A lever in an aluminium gripper housing needs its axle. Across the housing, from the front face: a wall of 8.5 mm, a slot of 10.5 mm, then another wall of 8.5 mm, 27.5 mm in all. A reamed hole, 4 H7, runs through both walls. The lever's eye, 4.06 mm in diameter and 6.8 mm long, turns in the middle of the slot, with 191 N on it at most and 180 swings a minute each way, greased.

Either outer face may be bolted flat to a machine, so nothing may stand proud. The pin must not creep out at any temperature from 5 to 60 °C. There are two in each gripper, which makes 100,000 a year.

The axle must stay put in the aluminium and resist wear in the middle. One plain pin does both if it is pressed into the walls and hard all over: stainless 420 wire, cut, hardened, ground and blackened.

Ground to 4.03 h6, it is 0.010 to 0.030 mm tight in the 4 H7 holes. From 20 to 60 °C aluminium outgrows the pin by about 0.002 mm, so the tightest case and the loosest both still grip. The eye keeps 0.03 mm of running play.

In bending, 191 N across the slot gives about 340 N mm and 54 MPa, so 4 mm is ample.

I make it 27.3 mm long. Pressed flush with the front, it ends 0.2 mm under the back face. Both ends taper by 0.2 mm a side over 0.8 mm, which leads the pin into the first wall and again into the second.

CAD program (CadQuery, mm):

```python
"""Pivot pin."""

import cadquery as cq

EDGE = 0.2
PIVOT_TIGHT = 0.03  # of the pivot pins (h6) over their holes, which are reamed H7
PIVOT_D = 4
PIVOT_L = 27.3
PIVOT_NOSE = 0.8


def turned(outline):
    """A solid of revolution about Z from (diameter, z) corners."""
    return (
        cq.Workplane("XZ")
        .polyline([(d / 2, z) for d, z in outline])
        .close()
        .revolve(360, (0, 0), (0, 1))
    )


d = PIVOT_D + PIVOT_TIGHT
length = PIVOT_L
lead = EDGE
nose = PIVOT_NOSE

result = turned([(0, 0), (d - 2 * lead, 0), (d, nose), (d, length - nose), (d - 2 * lead, length), (0, length)])
```
